In a small quadcopter a soft lithium pack, 30 mm wide and 62 mm long, slides in lengthwise under the main board, and its skin must not rub on the board. The board's underside is flat, with no parts or solder joints, 31 mm wide and 68 mm long; its middle is the datum. The pack's top lies 1.6 mm below it, and most of that gap must stay free for the pack to swell. Two foam pads, 7 mm wide and 4.6 mm long, are stuck to the board itself, 18.5 mm ahead of the datum and 6.3 mm to each side. Posts that carry the board begin 15.6 mm to each side. The owner changes the pack after every flight. One is needed for each of 100,000 aircraft a year.

Every tenth of a millimetre here comes out of the pack's room to swell, so the partition is a film and not a moulded tray. PET of 0.3 mm is smooth, tough and insulating, and leaves 1.3 mm above the pack.

It is stuck to the board and measures 29 x 67 mm, which leaves a margin of 1 mm at the sides and 0.5 mm at the ends. It runs nearly the board's whole length, so it guards the pack all the way in.

Eight slots of 9 x 8 mm lie in two rows. The front two let the foam pads stick to the board itself, with at least 1 mm of play around them. The webs between slots are 3.6 mm wide or more, so the sheet stays easy to handle.

All corners have a 1 mm radius, which suits a bent-rule die and gives tears no start.

The part in CadQuery (millimetres):

```python
"""Battery partition. Stuck under the whole length of the board, which has no part or solder joint on that side; the pack slides under it.

The board's middle is at x = 0, y = 2; ahead is -y, and the upper face is the one stuck to the board."""

import cadquery as cq

PARTITION, PARTITION_T, DIE_RADIUS = (-14.5, 14.5, -31.5, 35.5), 0.3, 1
WINDOWS = [(x, y) for y in (-16.5, -4.5, 7.5, 19.5) for x in (-6.3, 6.3)]
PARTITION_SLOT = (9, 8)

x0, x1, y0, y1 = PARTITION

partition = (
    cq.Workplane("XY")
    .moveTo(x0, y0)
    .rect(x1 - x0, y1 - y0, centered=False)
    .pushPoints(WINDOWS)
    .rect(*PARTITION_SLOT)
    .extrude(PARTITION_T)
    .edges("|Z")
    .fillet(DIE_RADIUS)
)

result = partition
```
